You press this with a thumb to put a sea reel into low gear. It goes on the end of a shift rod, and when it's taken off, the plastic hub housing and the handle can be removed from outside, so it has to come off and go back many times.

Measure from the rod's shoulder, which is 6.5 mm across, outward. Beyond the shoulder the rod has a 4 mm M3 end, threaded over its outer 2.5 mm. The housing has a round well, 11.4 mm wide at its floor and 11.6 mm at its mouth. In low gear the well's floor is at −1 and its mouth at 7. The rod goes in 0.7 mm further at the end of a press, and comes out 6.2 mm in high gear. The angler should be able to tell the gear by feel, and nothing should snag line in low gear. Bare to salt spray and sun; 600 a year.

The button is 7 mm tall, so it lies flush with the housing in low gear and stands 6.2 mm out in high. A thumb feels the difference at once, and in low gear there is nothing for line to catch. In high gear its foot is still 0.8 mm inside the well.

At 11 mm in diameter it has at least 0.2 mm of play all round, enough to slide without wedging on salt. The outer edge is rounded to 1.5 mm for the thumb.

A blind M3 hole, drilled 5.6 mm deep, takes the whole thread, so the button seats on the rod's shoulder and not on the end of the thread. The top stays closed against water.

Repeated removal would wear a plastic or aluminium thread, so it is 316 stainless, turned from bar and tapped. 303 is easier to turn, but the sulphur that makes it so also lets salt spray pit it, on the face and in the thread. 316 is slower to cut, which matters little on a part this small at 600 a year. The thread is greased at each fitting so that it doesn't seize on the rod.

The part in CadQuery (millimetres):

```python
"""Shift button, of 316 stainless. Its thread is greased at each fitting."""

from math import radians, tan
import cadquery as cq

ARM_X = 108
ARM_T = 6
BUTTON_X = 124.5
SHIFT_BUTTON_D = 11
BUTTON_THREAD = 4
HOUSING_H = 17.5
HOUSING_X = ARM_X + ARM_T


def hole(diameter, depth):
    """A drilled hole that runs down from z = 0, with the drill's point beyond its depth."""
    r = diameter / 2
    return (
        cq.Workplane("XZ")
        .polyline([(0, 0), (r, 0), (r, -depth), (0, -depth - r / tan(radians(70)))])
        .close()
        .revolve(360, (0, 0), (0, 1))
    )


top = HOUSING_X + HOUSING_H - BUTTON_X
button = (
    cq.Workplane("XY")
    .circle(SHIFT_BUTTON_D / 2)
    .extrude(top)
    .faces(">Z")
    .edges()
    .fillet(1.5)
    .cut(hole(3, BUTTON_THREAD + 1.6).rotate((0, 0, 0), (1, 0, 0), 180))  # M3
)

result = button
```
